The loader arm of a small excavation rover hinges on the hull and carries its bucket on the same kind of joint. Each joint needs a pin.

- Fork: two steel cheeks, 5 mm thick and 40 mm apart, with 20 mm reamed holes. Its outer faces are 50 mm apart.
- Between the cheeks an arm end swings on two 20 mm dry bushes. Each bears over 15 mm, and their middles lie 21 mm apart.
- Load: 10.5 kN across the pin; in another case, a twist of 280 N m that tries to tilt the arm end between the cheeks.
- Slow swinging through 122 degrees at most, in grit and spray.
- It must come out in the field with hand tools, drawn out to one side.
- Eight a year.

Bending sets the size. Half of 10.5 kN acts 12 mm from the middle of a cheek, which gives 63 N m, or 81 MPa in a 20 mm pin. The twist case puts 6.2 kN on each cheek and gives about 96 MPa. A 12 mm pin would see nearly five times as much.

Quenched and tempered 42CrMo4 carries this with a wide margin. Its zinc plating does not suit the face that runs in the dry bushes: zinc is soft, rubs off there, and leaves bare steel to rust and wear the lining. Before the pin is made, the shank's finish must change to hard chrome, 0.02 mm thick and ground smooth. The shank is 19.94 mm over the plating, so it slides through reamed holes by hand.

A 26 mm head, 4 mm thick, stops it on one side. On the other a circlip sits in a 19 mm groove, 0.6 mm beyond the fork, so nothing clamps the cheeks. The groove lies outside the loaded length. One pair of circlip pliers frees the pin. Head, shank and groove are all turned from bar.

The model, in FreeCAD:

```python
"""Pivot pin."""

import FreeCAD as App
import Part
from FreeCAD import Vector

CLEVIS_GAP = 40
CLEVIS_T = 5
PIVOT_D = 20
EYE_D = 12
PIN_PLAY = 0.06
PIN_HEAD_T = 4
CIRCLIP = {PIVOT_D: (19, 1.2, 1.3), EYE_D: (11.5, 1, 1.1)}  # DIN 471: groove diameter, ring, groove width
PIVOT_GRIP = CLEVIS_GAP + 2 * CLEVIS_T
PIN_END_PLAY = 0.6


def turned(profile):
    """A body of revolution about z, through points (diameter, z)."""
    points = [Vector(d / 2, 0, z) for d, z in profile]
    face = Part.Face(Part.makePolygon(points + points[:1]))
    return face.revolve(Vector(0, 0, 0), Vector(0, 0, 1), 360)


def groove(d, flanks):
    """A turned recess down to d, between two levels."""
    return turned([(d, flanks[0]), (d, flanks[1]), (d + 6, flanks[1]), (d + 6, flanks[0])])


def pin_profile(d, grip):
    """From the tip to the head, which bears on z = 0."""
    head = d + 6
    return [(d - 2, -grip - 6), (d - PIN_PLAY, -grip - 5), (d - PIN_PLAY, 0), (head, 0), (head, PIN_HEAD_T)]


def pin_groove(d, grip):
    """The circlip groove's diameter, and the levels of its flanks."""
    root, _, width = CIRCLIP[d]
    return root, (-grip - PIN_END_PLAY, -grip - PIN_END_PLAY - width)


d = PIVOT_D
grip = PIVOT_GRIP

profile = pin_profile(d, grip)
headed = turned([(0, profile[0][1]), *profile, (0, profile[-1][1])])
headed = headed.cut(groove(*pin_groove(d, grip)))

result = headed
Part.show(result)
```
